Close the open end of a covered screw drive and carry its electrical socket. The drive's end face is x = 0, with the inside toward +x, and the screw's axis is y = z = 0. The supporting plate, 9 mm thick on one drive and 10 mm on the other, has its top at z = −12 mm. Its end has M3 threads at y = −11 and 17 mm, 16.5 mm below the axis. The M16 × 1 socket screws in from outside at y = 2, z = 0. One drive's 1 mm cover has its outer faces at y = 33 and z = 19 mm, and this part should finish flush with them. That cover is held by an M2.5 screw coming down at x = 5, y = −5.5 mm, and its underside is at z = 18 mm. A moving plate sweeps past at y = −21 mm. Two M2 × 4 set screws go into this part's top edge, at y = −14 and 20.5 mm. Expect plugs to be pushed and pulled by hand at about 40 N. Two drives per product make 200 a year.

A socket thread and a support for the cover's screw both need more metal than 1 mm sheet offers. I mill this part from 6061-T6, with a 5 mm plate that gives the M16 × 1 socket five turns of thread.

The plate spans y = −17 to 33 mm and z = −21 to 19 mm. Two edges are therefore flush with that cover, and the inner edge stays 4 mm from the moving plate. Counterbores 3.2 mm deep hide the M3 heads.

A ledge reaches 8 mm inward, with its top at z = 18 mm. The cover rests on it, and its 6 mm height takes the M2.5 thread. A 40 N push on the socket bends the plate where it leaves its support, 12 mm lower: 480 N·mm on a section of 208 mm³ is 2.3 MPa. Two M2 threads for set screws enter the top edge.

The part in build123d (millimetres):

```python
"""End plate."""

from build123d import *

def grid(xs, ys):
    return [(x, y) for x in xs for y in ys]


def frame(x0, x1, y0, y1, radius=0):
    return [(x0, y0, radius), (x1, y0, radius), (x1, y1, radius), (x0, y1, radius)]


def shifted(points, x, y):
    return [(u + x, v + y) for u, v in points]


PITCH = {1.6: 0.35, 2: 0.4, 2.5: 0.45, 3: 0.5, 4: 0.7, 5: 0.8, 6: 1, 12: 1, 16: 1, 35: 1}
CLEAR = {2: 2.4, 2.5: 2.9, 3: 3.4, 4: 4.5}
COUNTERBORE = {2.5: 5.2, 3: 6, 4: 8}
SHEET = 1
MID_T = 9
TOP_SINK = 3.2
DRIVE_L, SEAT, ROOF, DRIVE_BACK = 267, -12, 18, 32
END_T, END_FOOT, END_SCREWS = 5, SEAT - MID_T, grid((-11, 17), [SEAT - MID_T / 2])
END_PLATE = frame(-17, DRIVE_BACK + SHEET, END_FOOT, ROOF + SHEET, 1.5)
END_SET_SCREWS = grid([-END_T / 2], (-14, 20.5))
LEDGE_L, LEDGE = 8, frame(-10, 0, 12, ROOF)  # carries the X cover
SOCKET_Y = 2
SOCKET_THREAD = 16
X_COVER_SCREWS = grid((-35, -262), [-5.5])


def facing(way, level, points):
    """Places on the face that looks along way ("+x" to "-z"); the points give the other two axes."""
    k, sign = "xyz".index(way[1]), int(way[0] + "1")
    return [Plane((*p[:k], level, *p[k:2]), z_dir=[sign * (n == k) for n in range(3)]).location for p in points]


def rounded(corners):
    """A face from its corners: x, y, radius."""
    with BuildSketch() as face:
        Polygon(*[c[:2] for c in corners], align=None)
        for x, y, radius in corners:
            if radius:
                fillet(face.vertices().sort_by_distance((x, y, 0))[0], radius)
    return face.sketch


DOWN = (Align.CENTER, Align.CENTER, Align.MAX)


def sunk(d, depth):
    Cylinder(d / 2, depth, align=DOWN, mode=Mode.SUBTRACT)


def tapped(d, depth):
    """A blind thread and its tap drill."""
    sunk(d, depth)
    sunk(d - PITCH[d], depth + 1.6 * PITCH[d])


def counterbored(d, sink):
    CounterBoreHole(CLEAR[d] / 2, COUNTERBORE[d] / 2, sink)


with BuildPart() as plate:
    with BuildSketch(Plane.YZ):
        add(rounded(END_PLATE))
    extrude(amount=-END_T)
    with BuildSketch(Plane.YZ):
        add(rounded(LEDGE))
    extrude(amount=LEDGE_L)
    with Locations(facing("-x", -END_T, [(SOCKET_Y, 0)])):
        Hole(SOCKET_THREAD / 2)
    with Locations(facing("-x", -END_T, END_SCREWS)):
        counterbored(3, TOP_SINK)
    with Locations(shifted(X_COVER_SCREWS[1:], DRIVE_L, 0)):
        Hole(2.5 / 2)
    with Locations(facing("+z", ROOF + SHEET, END_SET_SCREWS)):
        tapped(2, 4.6)

result = plate.part
```
